A driven wheel hangs between two fork legs. One design should serve both sides, and we need 150 a year, six per robot.

Datum: the axle's centre on the leg's inner, wheel-side face.

- Axle bearing: 42 mm outside, 12 mm wide, flush with the inner face on the chain side and 0.5 mm proud of it on the other, for end float; it must slide in.
- Cross-shaft bearing: 32 mm outside, pressed in, 133.35 mm above the axle, lying 1 to 10 mm deep.
- 24 mm sprocket hubs pass outward through the leg at both centres. The chain runs from 19 mm outboard of datum.
- Crown block: 68 mm wide, against the inner face from 104 to 188 mm up. M6 threads at 26 mm either side, 112 and 165 mm up; 6 mm dowels at 26 mm either side, 179 mm up.
- A gasketed chain cover, 34 mm in radius about both centres, seals on the outer face. Its M5 screws are at 45 and 88 mm up, on the centreline.

The wheel carries up to 1,000 N, with 500 N sideways at the floor, 100 mm below the axle.

Bearing depth sets the thickness. A 12 mm seat plus a 3 mm lip makes 15 mm, which clears the chain by 4 mm. Strength is not the issue: 500 N sideways, 204 mm below the crown, puts about 20 MPa into the two legs.

The leg is milled from 6061. Outline, both bearing seats and the dowel holes are cut in one set-up from the inner face, so axle and cross shaft stay parallel at the chain's centre distance. The 68 mm width matches the crown and leaves 13 mm beside the axle bearing.

Windows of 36 and 28 mm behind the seats let the sprocket hubs through and still stop the outer rings.

The crown screws sit in counterbores 7 mm deep. An M6 cap head is 6 mm high, so it stays below the face on which the gasket seals.

Every leg gets the M5 cover threads, so left and right are one part. Seats are masked for anodising.

The model, in OpenSCAD:

```openscad
// Fork leg, lying on its inner face: from the axle's centre, y is up the leg and z is outboard.

$fn = 96;

WHEEL_D = 200;
AXLE_Z = WHEEL_D / 2;
CHAIN_PITCH = 9.525;
CHAIN_SPAN = 14 * CHAIN_PITCH;
FORK_W = 68;
FORK_GAP = 76;
LEG_T = 15;
LEG_IN = FORK_GAP / 2;
CROWN_TOP = 288;
MITRE_BACK = 37;
SHIM_T = 2;
COVER_SCREWS = [[0, 45], [0, 88]];
LEG_SCREWS = [for (x = [-26, 26], z = [212, 265]) [x, z - AXLE_Z]];
LEG_DOWELS = [for (x = [-26, 26]) [x, 279 - AXLE_Z]];
SEAT = 0.02;

CLEAR_M6 = 6.6;
EDGE = 0.5;  // lead-in chamfer
CORNER_R = 3;
eps = 0.01;

CROSS_BEARING_Y = MITRE_BACK + SHIM_T;

module leg_outline() {
    hull() {
        circle(d = FORK_W);
        for (side = [-1, 1])
            translate([side * (FORK_W / 2 - CORNER_R), CROWN_TOP - AXLE_Z - CORNER_R])
                circle(r = CORNER_R);
    }
}

// Bearing seat in the inner face, with a 45 degree lead-in that is sink wide at its mouth.
module seat(d, depth, sink) {
    lead = (sink - d) / 2;
    translate([0, 0, -eps]) {
        cylinder(d = d, h = depth + eps);
        cylinder(r1 = sink / 2 + eps, r2 = d / 2, h = lead + eps);
    }
}

module through(d) {
    translate([0, 0, -eps])
        cylinder(d = d, h = LEG_T + 2 * eps);
}

module leg_seats() {
    // the 6004 slides (H7), the 6002 is pressed
    seat(42 + SEAT, 12, 42 + 2 * EDGE);
    translate([0, CHAIN_SPAN, 0])
        seat(32 - SEAT, CROSS_BEARING_Y + 9 - LEG_IN, 32 + 2 * EDGE);
}

module leg_windows() {
    through(36);
    translate([0, CHAIN_SPAN, 0])
        through(28);
}

module leg_counterbores() {
    for (p = LEG_SCREWS)
        translate([p.x, p.y, LEG_T - 7])
            cylinder(d = 11, h = 7 + eps);
}

module leg_holes() {
    for (p = LEG_SCREWS) translate(p) through(CLEAR_M6);
    for (p = LEG_DOWELS) translate(p) through(6.02);
    for (p = COVER_SCREWS) translate(p) through(5);  // tapped M5
}

difference() {
    linear_extrude(LEG_T) leg_outline();
    leg_seats();
    leg_windows();
    leg_counterbores();
    leg_holes();
}
```
